Two pressure regulators in a robot's valve box are set from below, through a notch in the hood. They need a mount of their own, so that the hood lifts off without them.

Measured from the box's front end, its lower edge and its floor:
- The notch runs from 76 to 168 mm, up to 42 mm above the floor. The mount must close it, just inside the lower edge.
- Each regulator has an M20 neck, a nut 35 across corners outside, and a body 34 across and 46 long inside.
- Two M6 screws, at 68 and 176 mm and 32 mm in from the lower edge, hold the box to the robot. They may hold the mount too.
- Fitters push and turn the knobs by hand. Some mist gets in.
- Needed: 300 a year.

One bend does it: an upright panel for the regulators and a foot under the box's own two screws, so no extra fixings are needed. It is laser-cut and folded from 3 mm 5052 aluminium, then anodised.

The regulators stand at 98 and 146 mm. That leaves 14 mm between their bodies, and both screw heads lie beside the bodies, where a key reaches them. The holes are 20.5 across and 23 mm above the foot's underside: the bodies clear the foot by 3 mm, and the nuts stay just below the notch's end at 42.

The panel is 132 long and 50 high, so it overlaps the notch by 20 mm at each end and 8 mm above. The foot is 44 mm deep, which takes it 12 mm past the screws.

The model, in OpenSCAD:

```openscad
// Regulator bracket. x runs up, with the box's lower edge at x = 193; y runs back from the box's front end, and z outward from its floor.

$fn = 96;
eps = 0.01;

CLEARANCE = 6.6;  // M6

SIDE_PAD_Z = 225;
BOX_THICK = 3;
BOX_BOLTS = [36, 144];  // through the regulators' bracket and the box
BOX_X = [-62, 212];
BOX_Y = [193, 321];
REGULATOR_XS = [98, 146];
REGULATOR_Z = 23;
REGULATOR_D = 20.5;
REGULATOR_HEIGHT = 50;
REGULATOR_END = SIDE_PAD_Z + 12;
REGULATOR_SPAN = [56, 188];

function arc(centre, r, from, to, steps = $fn / 4) =
    [for (i = [0:steps]) let (a = from + (to - from) * i / steps) centre + r * [cos(a), sin(a)]];

// Sheet bent from an upright at x into a foot that ends at x_end; the inside radius is one thickness.
module folded(x, x_end, height, thick, y0, y1) {
    centre = [x + 2 * thick, 2 * thick];
    translate([0, y1, 0])
        rotate([90, 0, 0])
            linear_extrude(y1 - y0)
                polygon(concat(
                    [[x, height]],
                    arc(centre, 2 * thick, 180, 270),
                    [[x_end, 0], [x_end, thick]],
                    arc(centre, thick, 270, 180),
                    [[x + thick, height]]
                ));
}

module regulator_holes() {
    for (y = REGULATOR_XS)
        translate([BOX_Y[0] - eps, y, REGULATOR_Z])
            rotate([0, 90, 0])
                cylinder(d = REGULATOR_D, h = BOX_THICK + 2 * eps);
}

module regulator_foot() {
    for (x = BOX_BOLTS)
        translate([SIDE_PAD_Z, BOX_X[1] - x, -eps])
            cylinder(d = CLEARANCE, h = BOX_THICK + 2 * eps);
}

difference() {
    folded(BOX_Y[0], REGULATOR_END, REGULATOR_HEIGHT, BOX_THICK, REGULATOR_SPAN[0], REGULATOR_SPAN[1]);
    regulator_holes();
    regulator_foot();
}
```
